Two charging wires climb inside a drone's tubular landing leg and leave at its open top. On the way they pass an M4 screw that crosses the tube. The part must keep them off the screw's thread and off the tube's cut edge, for the life of the aircraft.

- Datum: where the screw's axis crosses the leg's.
- Tube: 14 mm outside, 12.8 inside; its open end is 11.4 mm above the datum.
- Socket: the leg slides up into a 14.08 mm bore with this part already in it, and its open end stays inside that bore.
- Fixing: epoxy, between this part and the tube.
- The screw lies 14.9° from square to the leg. It goes in after this part and must come out without it.
- Wires: 2 mm over the insulation, 16 A each, one on each side of the screw.
- Landing shocks, -25 to 55 °C, 60 pieces a year.

Between the M4 screw and the tube's bore there are only 4.4 mm on each side, and a 2 mm wire left loose there would rub on the thread. So each wire gets a closed channel of its own in a plug that fills the tube.

The channels are 2.3 mm wide and lie 4.15 mm off the axis. That leaves 0.8 mm of wall toward the screw's hole and 0.95 mm outside. Walls this thin between three holes suit powder-printed PA12, which also insulates.

The plug is 12.5 mm across and reaches 10 mm below the screw, with a small lead-in at its foot. A 2 mm collar, 13.6 mm wide, rests on the tube's end: it sets the height and covers the cut edge. It is narrower than the tube, so that it passes the socket's bore. Epoxy in the 0.15 mm gap round the plug holds it when the screw is out. The cross hole is 4.4 mm and slants with the screw.

CAD program (CadQuery, mm):

```python
"""Wire guide. In the top of the left front leg: each charging wire passes the leg's screw in a walled channel. z = 0 is on the screw.."""

from math import atan, cos, degrees, hypot, radians, sin, tan
import cadquery as cq

SIDES = (-1, 1)  # the two sides of the screw
LEG_D = 14
LEG_WALL = 0.6
SPLAY = 15
RAKE = 6.5
LEG_TOP = 470
CHARGE_D = 2
GUIDE_Y = 4.15
SOCKET_Z = 450
SOCKET_T_UP = (SOCKET_Z - LEG_D / 2) / cos(radians(SPLAY))
SOCKET_LEAN = degrees(atan(sin(radians(SPLAY)) / hypot(tan(radians(RAKE)), cos(radians(SPLAY)))))

GUIDE_TOP = (LEG_TOP - SOCKET_T_UP) / cos(radians(RAKE))


def turned(points):
    return cq.Workplane("XZ").polyline(points).close().revolve(360, (0, 0), (0, 1))


r = LEG_D / 2 - LEG_WALL - 0.15
screw_way = (cos(radians(SOCKET_LEAN)), 0, -sin(radians(SOCKET_LEAN)))
screw = cq.Workplane(cq.Plane((0, 0, 0), (0, 1, 0), screw_way)).circle(4.4 / 2).extrude(10, both=True)
wires = (
    cq.Workplane("XY", origin=(0, 0, -10))
    .pushPoints([(0, side * GUIDE_Y) for side in SIDES])
    .circle(CHARGE_D / 2 + 0.15)
    .extrude(GUIDE_TOP + 12)
)
guide = (
    turned([(0, -10), (r - 0.3, -10), (r, -9.2), (r, GUIDE_TOP), (LEG_D / 2 - 0.2, GUIDE_TOP), (LEG_D / 2 - 0.2, GUIDE_TOP + 2), (0, GUIDE_TOP + 2)])
    .cut(screw)
    .cut(wires)
)

result = guide
```
